Four uprights carry the deck of a benchtop spin coater above its base pan; please design the upright. From the deck hang the spindle and, on top, the bowl. The pan is 1.52 mm sheet and the deck's underside lies 171.95 mm above the pan's top. Both have a 6.6 mm hole on each upright's axis, at 52 mm to the side and 47 mm to the front or rear of the spindle. The deck is 5.93 mm thick under its screw seat.

Take the whole machine, 26 kg, and a hand's 150 N on a single upright: 255 + 150 = 405 N. The spindle runs at up to 200 turns a second and must not sway, so stiffness counts. The deck is also screwed to the cabinet's left and rear walls, which are welded to the pan. A seal unit is drawn out sideways between two of the uprights and passes as near as 14 mm to an axis. The place is dry, at 0 to 40 °C. Quantity: 800 a year.

Stiffness sets the diameter, since strength asks for little: at the threaded ends 405 N acts on π/4 × (15.875² − 6²) = 170 mm², or 2.4 MPa. Bending stiffness goes with the fourth power of the diameter, so a 12 mm bar would have only a third of that of the 15.875 mm bar chosen. Even so, the uprights alone would not stop the sway. Clamped at both ends, the four give 4 × 12EI/L³ = 2.0 kN/mm sideways (E = 69 000 MPa, I = 3118 mm⁴), which keeps only 1.3 kg above 200 swings a second. Deck, spindle and bowl weigh far more, so it is the two walls that must hold the deck against sway. The bar's radius of 7.9 mm stays well inside the 14 mm that the seal unit leaves.

The post is 6061-T6 round bar, sawn, with its outside left as bought. Each end is faced against a stop on the lathe. That keeps all four at 171.95 mm, and an odd one would tilt or strain the deck.

Each end has an M6 thread 13 mm deep. An M6 x 12 screw through the pan enters by 10.5 mm and an M6 x 16 through the deck by 10.1 mm, so neither bottoms. The ends are chamfered by 0.5 mm.

The model, in CadQuery:

```python
"""Post."""

import cadquery as cq

PITCH = {3: 0.5, 4: 0.7, 5: 0.8, 6: 1, 8: 1.25}
DRILL_POINT = 0.3  # length of a point of 118 degrees, in diameters
CABINET_H = 183
PAN_T = 1.52
MOTOR_PLATE_T = 9.53
POST_D = 15.875
POST_TAP = (6, 13)
POST_L = CABINET_H - PAN_T - MOTOR_PLATE_T


def core_size(d):
    return round(d - PITCH[d], 1)


def tap_hole_depth(depth, pitch):
    return round(depth + 3 * pitch, 1)


def tap(d, depth):
    """Blind threads, drilled three pitches deeper."""
    core = core_size(d)
    drilled = tap_hole_depth(depth, PITCH[d])
    return (
        cq.Workplane("XZ")
        .polyline([
            (0, 0),
            (d / 2, 0),
            (d / 2, -depth),
            (core / 2, -depth),
            (core / 2, -drilled),
            (0, -drilled - DRILL_POINT * core),
        ])
        .close()
        .revolve(360, (0, 0), (0, 1))
    )


post = (
    cq.Workplane("XY")
    .circle(POST_D / 2)
    .extrude(POST_L)
    .edges("%CIRCLE")
    .chamfer(0.5)
    .cut(tap(*POST_TAP).rotate((0, 0, 0), (1, 0, 0), 180))
    .cut(tap(*POST_TAP).translate((0, 0, POST_L)))
)

result = post
```
